This is the emergency stop of a robot mower, which anyone must find at once and be able to hit with a flat hand, in rain and after years of sun. Taking the deck below it as z = 0, with x across and y forward from the button's middle, it works a lever whose upper face lies at z = -6 and which offers two screws at x = ±25; the lever pivots at y = 80, z = -9, and lets the button's tail sink by 5 mm. Two 9.2 mm bores pass through the deck at the screws, return springs 14 mm across stand round them and push 8 to 13 N together, and the surrounding cover leaves an opening of 77 × 39 mm; a hard blow must end on the deck, not on the lever. 60,000 a year.

A flat hand needs a large target, so the button nearly fills its opening: 76 × 37.2 mm, standing 21 mm above the deck at rest. It is moulded in red ASA, coloured through, so scratches stay red and the sun doesn't bleach it quickly.

Two 7 mm stems reach down through the deck's bores to the lever and take its screws. They have about 1 mm of room all round, because the lever guides the button and the bores must not.

The button swings about a pivot below it, so as its tail sinks it also moves back, by about 0.6 mm at the rim. I take 0.8 mm off the tail edge for that, and the sides above lean inward. The shell is open below, with a 2.4 mm top on which both springs press. After 5 mm the rim's tail edge lands on the deck, which takes the rest of a blow.

The part in build123d (millimetres):

```python
"""Stop button. From its rim, which at rest stands 5 mm above the deck, and comes down on it when pressed. Its stems hang free in the deck, and are screwed to the stop lever."""

import math
from build123d import *

THIN = 2.4
DRAFT = 1
RIB_DRAFT = 0.6
BOSS_D = 8
PILOT_D = 3.2
DECK_Z = 242
STOP_W = 76
STOP_L = 38
STOP_TOP = 263
STOP_TRAVEL = 5
STOP_STEM_X = 25
STOP_FOOT = 236


def lean(height, draft=DRAFT):
    return abs(height) * math.tan(math.radians(draft))


def both(half):
    """The right half's corners or places, and their mirror images."""
    return [*half, *[(-c[0], *c[1:]) for c in reversed(half) if c[0]]]


def oblong(w, l, r, x=0, y=0):
    return [(x + w / 2, y - l / 2, r), (x + w / 2, y + l / 2, r), (x - w / 2, y + l / 2, r), (x - w / 2, y - l / 2, r)]


def outline(corners, inset=0, z=0):
    """The wire through anticlockwise corners (x, y, radius), drawn in by inset."""
    points, turns = [Vector(c[0], c[1], z) for c in corners], []
    for k, p in enumerate(points):
        a, b = (p - points[k - 1]).normalized(), (points[(k + 1) % len(points)] - p).normalized()
        side, left = math.copysign(1, a.cross(b).Z), Vector(-a.Y - b.Y, a.X + b.X).normalized()
        cos = math.sqrt((1 + a.dot(b)) / 2)
        p, r = p + left * (inset / cos), corners[k][2] and max(corners[k][2] - side * inset, 0.5)
        reach = r * math.sqrt(1 - cos * cos) / cos
        turns.append((p - a * reach, p + left * (side * r * (1 / cos - 1)), p + b * reach, r))
    edges = []
    for k, (start, mid, end, r) in enumerate(turns):
        edges += [Edge.make_line(turns[k - 1][2], start)] + ([Edge.make_three_point_arc(start, mid, end)] if r else [])
    return Wire(edges)


def stack(corners, *levels):
    """A solid through one outline at levels (z, inset)."""
    return Solid.make_loft([outline(corners, inset, z) for z, inset in levels], ruled=True)


def cone(at, z0, z1, d, draft=RIB_DRAFT):
    """d across at z0, narrowing toward z1; a negative draft widens it."""
    plane = Plane((*at[:2], z0), x_dir=(1, 0, 0), z_dir=(0, 0, z1 - z0))
    if not draft:
        return Solid.make_cylinder(d / 2, abs(z1 - z0), plane)
    return Solid.make_cone(d / 2, d / 2 - lean(z1 - z0, draft), abs(z1 - z0), plane)


def boss(at, tip, root, d=BOSS_D):
    return cone(at, tip, root, d, -RIB_DRAFT)


def edges_at(shape, z, rise=0):
    """The edges that lie level at z, or in the plane that rises from there toward the nose."""
    return [e for e in shape.edges() if all(abs((e @ t).Z - z - rise * (e @ t).Y) < 0.01 for t in (0, 0.4, 1))]


def inside_corners(shape, *heights, rise=0):
    """The sharp, hollow edges; with heights, only those that lie there."""
    level, sides = {e for z in heights for e in edges_at(shape, z, rise)} if heights else set(shape.edges()), {}
    for face in shape.faces():
        for edge in filter(level.__contains__, face.edges()):
            sides.setdefault(edge, []).append(face.normal_at(edge @ 0.5))
    return ShapeList(e for e, ways in sides.items() if ways[0].cross(ways[-1]).dot(e % 0.5) < -0.5)


STOP_TAIL = 0.8  # taken off the button's tail, which swings back as it sinks

h, foot, plan = STOP_TOP - DECK_Z - STOP_TRAVEL, STOP_FOOT - DECK_Z - STOP_TRAVEL, oblong(STOP_W, STOP_L - STOP_TAIL, 9, 0, STOP_TAIL / 2)
stems = both([(STOP_STEM_X, 0)])
with BuildPart() as button:
    add(stack(plan, (0, 0), (h - 3.5, 0.5), (h - 1, 2), (h, 4.5)))
    add(stack(plan, (-1, 2.1), (h - 4.4, 2.6), (h - THIN, 5)), mode=Mode.SUBTRACT)
    fillet(inside_corners(button.part, h - 4.4, h - THIN), THIN / 2)
    add([boss(p, foot, h - 1, 7) for p in stems])
    add([cone(p, foot - 1, h - THIN, PILOT_D) for p in stems], mode=Mode.SUBTRACT)

result = button.part
```
